This pulley drives the swing spindle of a wafer exchange robot. Heights count from the top of the spacer on which it stands.

- Spindle: a 25 mm js6 journal with a flat 0.5 mm deep from 14 mm upward. The pulley must keep its angle to that flat.
- Belt: 3GT, 12 mm wide, its middle at 7 mm. The motor's pulley has 28 teeth and guides both belt edges; the spindle must turn at two thirds of its speed.
- On top: a sensor flag with a 32 mm ring, underside at 21 mm. A nut clamps flag, pulley and spacer together.
- Room: sensor jaws come within 18 mm of the axis from 15.5 mm up.
- Torque: 4 N m at stall, both ways.
- Air: ISO class 3, 15 to 35 °C.
- Quantity: 60 a year.

Two thirds of the motor pulley's speed takes 28 × 1.5 = 42 teeth. Their pitch radius is 20.05 mm, so a stall pulls the belt with 4 / 0.02005 = 200 N.

At 60 a year it pays to saw a length of toothed aluminium stock and turn the rest, with no teeth to cut. The stock is held on its tooth tips for the bore, so bore and teeth run true.

The toothed rim is 14 mm high and gives the belt 1 mm to spare at each edge. It has no flanges, since the motor's pulley already guides the belt.

Above the rim the sensor jaws leave no room for 39 mm of teeth. The pulley steps down there to a 32 mm hub, 2 mm clear of them. The hub carries the flag at 21 mm and has an M3 thread at 17.5 mm for a set screw on the spindle's flat.

The 25.03 mm bore slides on by hand, helped by a 0.5 mm lead-in.

CAD program (build123d, mm):

```python
"""Swing pulley. Without flanges: the motor's pulley guides the belt."""

from math import pi
from build123d import *

UP = (0, 0, 1)
FRONT = (1, 0, 0)
STANDING = (Align.CENTER, Align.CENTER, Align.MIN)
LEAD_IN = 0.5
BELT_CORD = {2: 0.254, 3: 0.381}
TOOTH_D, TOOTH_DEPTH = {2: 1.2, 3: 1.8}, {2: 0.75, 3: 1.14}
SLEEVE_BEARING = (25, 37, 7)
SWING_PITCH = 3
SWING_TEETH = (42, 28)
SWING_BELT_W = 12
PULLEY_H = 21
PULLEY_HUB_D = 32
PULLEY_SCREW_Z = 17.5
PULLEY_BORE, PULLEY_FACE = SLEEVE_BEARING[0] + 0.03, SWING_BELT_W + 2


def at(point, way=UP, across=None):
    """A place whose z axis points along way, and whose x axis along across."""
    return Location(Plane(origin=point, x_dir=across, z_dir=way))


def drill(points, way, diameter, depth):
    with Locations(*[at(point, way) for point in points]):
        Cylinder(diameter / 2, depth, align=STANDING, mode=Mode.SUBTRACT)


def turn(*profile, mode=Mode.ADD):
    """Revolves a closed outline of (diameter, height) about z, in the open part."""
    with BuildSketch(Plane.XZ) as section:
        with BuildLine():
            Polyline(*[(d / 2, z) for d, z in profile], close=True)
        make_face()
    revolve(section.sketch, Axis.Z, mode=mode)


def tip_radius(pitch, teeth):
    return teeth * pitch / (2 * pi) - BELT_CORD[pitch]


def toothed_rim(pitch, teeth, z, width):
    with BuildSketch(Plane.XY.offset(z)) as section:
        Circle(tip_radius(pitch, teeth))
        with PolarLocations(tip_radius(pitch, teeth) - TOOTH_DEPTH[pitch] + TOOTH_D[pitch] / 2, teeth):
            Circle(TOOTH_D[pitch] / 2, mode=Mode.SUBTRACT)
    extrude(section.sketch, width)


with BuildPart() as pulley:
    toothed_rim(SWING_PITCH, SWING_TEETH[0], 0, PULLEY_FACE)
    Cylinder(PULLEY_HUB_D / 2, PULLEY_H, align=STANDING)
    turn((0, 0), (PULLEY_BORE + 2 * LEAD_IN, 0), (PULLEY_BORE, LEAD_IN), (PULLEY_BORE, PULLEY_H), (0, PULLEY_H), mode=Mode.SUBTRACT)
    drill([(0, 0, PULLEY_SCREW_Z)], FRONT, 3, PULLEY_HUB_D)

result = pulley.part
```
